We need 300 of these a year. Each balancing machine has three swivel joints that hold a 12 mm round rod at any reach and angle: two for the rotor's end stops, one for a light sensor.

All distances are from the flat face of a steel block, 25 mm wide, on which the part stands. The rod's axis runs parallel to that face at 17.5 mm. A round core, 20 mm in diameter, stands inside the part from 1 to 30 mm. The rod passes through the core in a 12.25 mm cross hole centred at 17.375 mm. An M8 screw through the block pulls the core towards the block with about 9 kN.

That single pull must lock the rod's sliding and its turning together. The worst load is a knock of 50 N on the sensor's rod, 160 mm from the screw's axis, or 8 N m. With the screw slack, everything must move by hand.

One screw has to lock two motions, so the clamping force must pass through the rod. The core hooks the rod from outside and draws it against this sleeve, and the sleeve against the block.

For that the sleeve's 12.25 mm cross hole sits at 17.625 mm, 0.25 mm further out than the core's. The rod then touches the core on its outer side and the sleeve on the side next to the block.

The sleeve is drilled and parted from 30 mm bright C45 bar, then cross-drilled in a jig. Its 20.25 mm bore lets the core slide. The wall of 4.9 mm carries the rod on both sides: 9,000 / (2 × 4.9 × 12) ≈ 77 MPa. On the block the ring grips at a mean radius of about 12 mm, so friction holds 0.15 × 9,000 × 0.012 ≈ 16 N m, twice what is needed. At 30 mm long it ends flush with the core.

CAD program (build123d, mm):

```python
"""Swivel cup."""

from functools import cache
from build123d import *

SWIVEL_W = 25
SWIVEL_APART = 30
SWIVEL_PLAY = 0.25
CUP_D = 30
CUP_L = 30
EYE_D = 20
STOP_D = 12
X = Vector(1, 0, 0)
Z = Vector(0, 0, 1)
UP = (Align.CENTER, Align.CENTER, Align.MIN)
CUT = Mode.SUBTRACT


def outline(corners):
    """Sketch through corners (a, b) or (a, b, radius)."""
    with BuildSketch(mode=Mode.PRIVATE) as sketch:
        points = [c[:2] for c in corners]
        area = sum(p[0] * q[1] - q[0] * p[1] for p, q in zip(points, points[1:] + points[:1]))
        Polygon(*(points if area > 0 else points[::-1]), align=None)
        for a, b, radius in (c for c in corners if len(c) > 2):
            fillet(sketch.vertices().sort_by_distance((a, b, 0))[0], radius)
    return sketch.sketch


def bosses(places, along, d, length, mode=Mode.ADD):
    with Locations(*[Plane(p, z_dir=along).location for p in places]):
        Cylinder(d / 2, length, align=UP, mode=mode)


def holes(places, along, d, depth):
    bosses(places, along, d, depth, CUT)


def turned(corners, mode=Mode.ADD):
    """Revolves corners (radius, z) about z."""
    revolve(Plane.XZ * outline(corners), Axis.Z, mode=mode)


def stepped(steps, start=0, edge=0.5):
    """A shaft of (diameter, length) steps along z, with chamfered ends; a third size chamfers a step wherever it stands proud."""
    corners, z = [(0, start)], start
    radii = [0, *[step[0] / 2 for step in steps], 0]
    for (d, length, *own), before, after in zip(steps, radii, radii[2:]):
        a, b = (min(own[0] if own else edge * (other == 0), max(d / 2 - other, 0)) for other in (before, after))
        corners += [(d / 2 - a, z), (d / 2, z + a), (d / 2, z + length - b), (d / 2 - b, z + length)]
        z += length
    turned(list(dict.fromkeys((round(r, 6), round(h, 6)) for r, h in [*corners, (0, z)])))


@cache
def make_swivel_cup():
    """The core (eye) inside draws the rod against this sleeve, and the sleeve against the block: one screw sets both reach and angle.
    z = 0 is the middle of the block; its face, on which the sleeve stands, is at z = 12.5."""
    with BuildPart() as cup:
        stepped([(CUP_D, CUP_L)], SWIVEL_W / 2, 1)
        holes([(0, 0, SWIVEL_W / 2)], Z, EYE_D + SWIVEL_PLAY, CUP_L)
        holes([(-CUP_D / 2, 0, SWIVEL_APART + SWIVEL_PLAY / 2)], X, STOP_D + SWIVEL_PLAY, CUP_D)
    return cup.part


result = make_swivel_cup()
```
